- Lines an opening in a cable duct's sidewall and guides cables out, left, right or down, at 25.4 mm radius or more. Cables are laid in from above, in a gap at least 22 mm wide.
- Datum: duct's base, wall's outer face, middle of the opening.
- Wall: 2 mm thick, 1.5 to 2.5 mm in the field. Opening: 47.5 mm wide, open at the top, sill 12 mm up. For walls over 2 mm, up to 2.5 mm: 48.5 mm wide, sill 11.5 mm.
- Duct floor: top 3 mm up; the part rests on it.
- Cover lips: 39 mm up, from inside the duct to 3 mm outside the wall. From 5 mm outside the wall, cables need guiding up to 40 mm.
- Room: 50 mm outward, 12 mm inward, 130 mm along the duct.
- Loads: 20 N passing cable pull, also downward at the outer end. Slides on from above by hand and stays on by itself.
- Indoors, 60 °C, UL 94 V-0.
- 20,000 a year, from a moulder whose tools have no side movements.

Two mirrored wings and an arched floor guide the cables. The wings' radius is 25.4 mm at the top and grows downward by 1.5 degrees of draft; the arch has 25.5 mm. With the wing axes 78 mm apart, the gap narrows to 26 mm. The arch's crest is 26 mm up, so that the arch stands upright 0.5 mm above the base, and a cable pulled straight down leaves it there. With the crest only 22 mm up, the cable would turn its last 8 degrees over the arch's lower edge, which is too tight a bend. The higher crest leaves 13 mm below the cover lips. A sharp lower edge could still scrape a cable's sheath, so the 0.4 mm round of the wings' ends runs on along it. That is enough, as no cable bends over it. The tool parts at the top of this round.

One injection moulding in flame-retardant ABS, with a 2 mm shell open below, suits a plain two-part tool.

The wings step from 45 mm in front to 37.5 mm behind, under the cover lips. They wrap round the cut edges and clip the wall between two ribs each. That slot is 0.6 mm at the top, so a 2 mm wall springs each wing by 1.4 mm. 

A downward pull tips the part, so a rib under the arch bears on the sill. A gusset backs it. The rear edge is raised 3 mm to sit on the duct's floor.

The part in FreeCAD (millimetres):

```python
"""Trumpet."""

import math
import FreeCAD as App
import Part
from FreeCAD import Vector

WALL = 2
EDGE_DRAFT = 0.5  # ribs, beads and the ends of the wings
EDGE_RADIUS = 0.4  # rims, ends and lower front edge of the cable faces
DUCT_WALL = 2
DUCT_FLOOR = 3  # as thick as the rear edge is raised; the edge sits on it
DUCT_Y = 15.8  # the wall's outer face: the main ribs bear on it beside the opening, the floor rib on the sill
GRIP = 1.4  # each tip rib springs its wing open by so much, and presses on the wall's inner face with 4 N
BEND_RADIUS = 25.4  # at the top edge, where it is least
WING_DRAFT = 1.5
WING_X = 39  # axis of each wing from the middle
TIP_Y = 17.5  # the rear tips end parallel to the duct's wall
HEIGHT = 45
LOW_HEIGHT = 37.5  # the part that passes under the duct's cover
STEP_Y = 10  # top of the ramp between the two heights
STEP_ANGLE = 18
STEP_FILLET = 2  # at the ramp's foot, against a crack when the wings are spread
CORNER_RADIUS = 2  # lower front corners
FLOOR_RADIUS = 25.5
CREST = 26  # the arch stands upright just above the round of its lower edge, so that no cable bends over that
BLEND = 3
RIB = 1.5  # at the top; draft leaves 1.2 at the foot
RIB_FILLET = 0.5  # at the roots
MAIN_RIB_END_X = 27.5
MAIN_RIB_HEIGHT = 13  # its foot stays above the blend between wing and arch
MAIN_RIB_CORNER = 3
MAIN_RIB_LEAD = (0.8, 4)  # bevel on the wall's side of its foot, across and high
BEAD_X = 22.6  # seat of an ejector pin on each main rib
BEAD_D = 2.5
TIP_RIB_X = 50.2
TIP_RIB_HEIGHT = 17.5
TIP_RIB_CORNER = 2
TIP_RIB_RAMP = 4.5  # degrees; its foot clears the wall, and the grip builds up as it slides home
FLOOR_RIB = 1.4  # at the root; draft leaves 1.08 at the foot, so that it fills
FLOOR_RIB_LENGTH = 18  # one blade across the middle
FLOOR_RIB_FOOT = 1.6  # low enough to catch the duct's floor where no sill is left
FLOOR_RIB_TAPER = 3  # of its lower corners
FLOOR_RIB_LEAD = (3, 2)  # bevel under rib and gusset that leads them past the sill, across and high
GUSSET_Y = -6  # where the gusset runs out under the arch
GUSSET_RADIUS = 28  # its front edge sweeps into the arch, so that its end is no notch
GUSSET_FOOT = 5
FLOOR_AXIS_Z = CREST - FLOOR_RADIUS
REACH = 70  # of the trimming cuts, past every face
RIB_STOCK = 1  # above the low rim, until the step trims the ribs


def lean(height, angle):
    return height * math.tan(math.radians(angle))


def wing_radius(z):
    return BEND_RADIUS + lean(HEIGHT - z, WING_DRAFT)


def mid_wall(radius, offset):
    """How far from its axis the middle of a round wall is met, on a line that passes the axis at offset."""
    return math.sqrt((radius - WALL / 2) ** 2 - offset**2)


def along_x(points):
    """A polygon in y and z, extruded along x past every face."""
    corners = [Vector(-REACH, y, z) for y, z in points]
    return Part.Face(Part.makePolygon(corners + corners[:1])).extrude(Vector(2 * REACH, 0, 0))


def along_y(points):
    """A polygon in x and z, extruded along y past every face."""
    corners = [Vector(x, -REACH, z) for x, z in points]
    return Part.Face(Part.makePolygon(corners + corners[:1])).extrude(Vector(0, 2 * REACH, 0))


def with_mirror_image(shape):
    return shape.fuse(shape.mirror(Vector(0, 0, 0), Vector(1, 0, 0)))


def lowest_edges_along_y(shape):
    edges = [
        edge for edge in shape.Edges if edge.BoundBox.XLength < 0.01 and edge.BoundBox.ZLength < 0.01
    ]
    lowest = min(edge.BoundBox.ZMin for edge in edges)
    return [edge for edge in edges if edge.BoundBox.ZMin < lowest + 0.01]


def edges_within(shape, low, high):
    """The edges whose middle lies in the box between two corners."""
    box = App.BoundBox(*low, *high)
    return [edge for edge in shape.Edges if box.isInside(edge.CenterOfMass)]


def steps():
    """What is cut off at the rear: the step down under the cover, and the room for the duct's floor."""
    ramp_foot = (STEP_Y + lean(HEIGHT - LOW_HEIGHT, STEP_ANGLE), LOW_HEIGHT)
    cover = along_x([(STEP_Y, HEIGHT), ramp_foot, (REACH, LOW_HEIGHT), (REACH, HEIGHT)])
    middle = Vector(0, *ramp_foot)
    foot_edge = min(cover.Edges, key=lambda edge: edge.CenterOfMass.distanceToPoint(middle))
    cover = cover.makeFillet(STEP_FILLET, [foot_edge])
    floor = Part.makeBox(2 * REACH, REACH, DUCT_FLOOR, Vector(-REACH, 0, 0))
    return cover.fuse(floor)


def guide_body(inset=0):
    """Two upright cones and the barrel between them: the cable faces, or the hollow faces with inset = WALL."""
    low = FLOOR_AXIS_Z - FLOOR_RADIUS - 2 * BLEND
    # Wings and floor, blended all round, then cut off at the base
    wing = Part.makeCone(
        wing_radius(low) - inset, BEND_RADIUS - inset, HEIGHT - low, Vector(WING_X, 0, low)
    )
    other_wing = wing.rotated(Vector(0, 0, 0), Vector(0, 0, 1), 180)
    # Turned so that the barrel's seam lies below the base
    barrel = (
        Part.makeCylinder(FLOOR_RADIUS - inset, 2 * WING_X, Vector(0, 0, -WING_X))
        .rotated(Vector(0, 0, 0), Vector(0, 1, 0), 90)
        .translated(Vector(0, 0, FLOOR_AXIS_Z))
    )
    body = barrel.fuse([wing, other_wing])
    joints = [edge for edge in body.Edges if isinstance(edge.Curve, Part.BSplineCurve)]
    above_base = Part.makeBox(2 * REACH, 2 * REACH, REACH, Vector(-REACH, -REACH, 0))
    return body.makeFillet(BLEND + inset, joints).common(above_base).cut(steps())


def wing_openings():
    """The side of each wing that is open to the duct's wall, between its front end and its rear tip."""
    spread = lean(HEIGHT, EDGE_DRAFT)
    beside = along_y([(WING_X - spread, HEIGHT), (WING_X, 0), (REACH, 0), (REACH, HEIGHT)])
    before = along_x([(TIP_Y + spread, HEIGHT), (TIP_Y, 0), (-REACH, 0), (-REACH, HEIGHT)])
    return with_mirror_image(beside.common(before))


def outer_body():
    """The trumpet before it is hollowed, with every edge rounded that a cable is drawn over."""
    # With the lower front corners rounded first, the round of the wings' ends runs on along the arch's lower edge
    body = guide_body().cut(wing_openings())
    body = body.makeFillet(CORNER_RADIUS, lowest_edges_along_y(body))
    rims = [
        edge
        for face in body.Faces
        if isinstance(face.Surface, Part.Cone)
        for edge in face.Edges
        if edge.BoundBox.ZMax > LOW_HEIGHT - WALL
    ]
    return body.makeFillet(EDGE_RADIUS, rims)


def blade(length, height, corner, end_draft=EDGE_DRAFT):
    """A rib that runs along +x and hangs from z = 0, with a round corner under its free end and stock on top."""
    top = RIB / 2 + lean(RIB_STOCK, EDGE_DRAFT)
    foot = RIB / 2 - lean(height, EDGE_DRAFT)
    section = along_x([(-top, RIB_STOCK), (-foot, -height), (foot, -height), (top, RIB_STOCK)])
    side = along_y(
        [
            (0, RIB_STOCK),
            (0, -height),
            (length - lean(height, end_draft), -height),
            (length + lean(RIB_STOCK, end_draft), RIB_STOCK),
        ]
    )
    rib = side.common(section)
    free_end = max(lowest_edges_along_y(rib), key=lambda edge: edge.CenterOfMass.x)
    return rib.makeFillet(corner, [free_end])


def lead_in(foot, across, high):
    """What is bevelled off a rib that bears on the wall's outer face, at its foot z = foot."""
    return along_x([(DUCT_Y - across, foot), (DUCT_Y, foot), (DUCT_Y, foot + high)])


def floor_rib():
    """Hangs under the arch and keeps the trumpet from tipping when cables pull down; a gusset backs it."""
    y = DUCT_Y - FLOOR_RIB / 2
    root, gusset_root = (FLOOR_AXIS_Z + mid_wall(FLOOR_RADIUS, at) for at in (y, GUSSET_Y))
    draft = lean(root - FLOOR_RIB_FOOT, EDGE_DRAFT)
    length, thickness = FLOOR_RIB_LENGTH / 2, FLOOR_RIB / 2
    rib = along_y(
        [
            (-length, root),
            (draft - length, FLOOR_RIB_FOOT),
            (length - draft, FLOOR_RIB_FOOT),
            (length, root),
        ]
    ).common(
        along_x(
            [
                (y - thickness, root),
                (y - thickness + draft, FLOOR_RIB_FOOT),
                (y + thickness - draft, FLOOR_RIB_FOOT),
                (y + thickness, root),
            ]
        )
    )
    rib = rib.makeChamfer(FLOOR_RIB_TAPER, lowest_edges_along_y(rib))
    # The gusset is FLOOR_RIB thick at z = nominal
    nominal = gusset_root - WALL
    foot = FLOOR_RIB / 2 - lean(nominal, EDGE_DRAFT)
    top = FLOOR_RIB / 2 + lean(CREST - nominal, EDGE_DRAFT)
    section = along_y([(-foot, 0), (foot, 0), (top, CREST), (-top, CREST)])
    front = Vector(-FLOOR_RIB, y - GUSSET_FOOT, 0)
    back = Vector(-FLOOR_RIB, y + FLOOR_RIB / 4, 0)
    back_root = Vector(-FLOOR_RIB, y, root)
    crown = Vector(-FLOOR_RIB, 0, FLOOR_AXIS_Z + FLOOR_RADIUS - WALL / 2)
    front_root = Vector(-FLOOR_RIB, GUSSET_Y, gusset_root)
    chord = front - front_root
    sagitta = GUSSET_RADIUS - math.sqrt(GUSSET_RADIUS**2 - (chord.Length / 2) ** 2)
    sweep = (front + front_root) * 0.5 + Vector(0, -chord.z, chord.y) * (sagitta / chord.Length)
    outline = Part.Wire(
        [
            Part.LineSegment(front, back).toShape(),
            Part.LineSegment(back, back_root).toShape(),
            Part.Arc(back_root, crown, front_root).toShape(),
            Part.Arc(front_root, sweep, front).toShape(),
        ]
    )
    gusset = Part.Face(outline).extrude(Vector(2 * FLOOR_RIB, 0, 0)).common(section)
    rib = rib.fuse(gusset)
    # The two upright corners between rib and gusset
    corners = edges_within(
        rib, (-FLOOR_RIB, y - FLOOR_RIB, root / 4), (FLOOR_RIB, y, root * 3 / 4)
    )
    return rib.makeFillet(RIB_FILLET, corners).cut(lead_in(0, *FLOOR_RIB_LEAD))


def wing_ribs():
    """The four ribs that grip the duct's wall between them, each rooted in the middle of the shell."""
    radius = wing_radius(LOW_HEIGHT)
    y, foot = DUCT_Y - RIB / 2, LOW_HEIGHT - MAIN_RIB_HEIGHT
    main_root = WING_X - mid_wall(radius, y)
    tip_root = mid_wall(radius, TIP_RIB_X - WING_X)
    main_rib = blade(MAIN_RIB_END_X - main_root, MAIN_RIB_HEIGHT, MAIN_RIB_CORNER)
    tip_rib = blade(tip_root - (DUCT_Y + DUCT_WALL - GRIP), TIP_RIB_HEIGHT, TIP_RIB_CORNER, TIP_RIB_RAMP)
    bead_foot = BEAD_D / 2 - lean(RIB_STOCK + MAIN_RIB_HEIGHT, EDGE_DRAFT)
    # Turned so that the bead's seam lies inside the rib
    bead = (
        Part.makeCone(bead_foot, BEAD_D / 2, RIB_STOCK + MAIN_RIB_HEIGHT)
        .rotated(Vector(0, 0, 0), Vector(0, 0, 1), 90)
        .translated(Vector(BEAD_X, DUCT_Y - RIB, foot))
    )
    main_rib = main_rib.translated(Vector(main_root, y, LOW_HEIGHT)).fuse(bead).removeSplitter()
    # The two upright corners between rib and bead
    corners = edges_within(
        main_rib, (BEAD_X - BEAD_D, y - RIB, foot + RIB), (BEAD_X + BEAD_D, y, LOW_HEIGHT)
    )
    main_rib = main_rib.makeFillet(RIB_FILLET, corners).cut(lead_in(foot, *MAIN_RIB_LEAD))
    tip_rib = tip_rib.rotated(Vector(0, 0, 0), Vector(0, 0, 1), -90).translated(
        Vector(TIP_RIB_X, tip_root, LOW_HEIGHT)
    )
    # Their tops follow the rim, so that no steel lies over them
    return with_mirror_image(main_rib.fuse(tip_rib)).cut(steps())


shell = outer_body().cut(guide_body(WALL))  # an even wall
ribs = wing_ribs().fuse(floor_rib())
own_edges = Part.Compound(shell.Edges + ribs.Edges)


def is_root(edge):
    """Whether a rib meets the shell at this edge, below the rim."""
    middle = edge.valueAt(sum(edge.ParameterRange) / 2)
    if not 0 <= middle.z <= LOW_HEIGHT - WALL:
        return False
    return Part.Vertex(middle).distToShape(own_edges)[0] > 0.01


trumpet = shell.fuse(ribs).removeSplitter()
trumpet = trumpet.makeFillet(RIB_FILLET, [edge for edge in trumpet.Edges if is_root(edge)])

result = trumpet
Part.show(result)
```
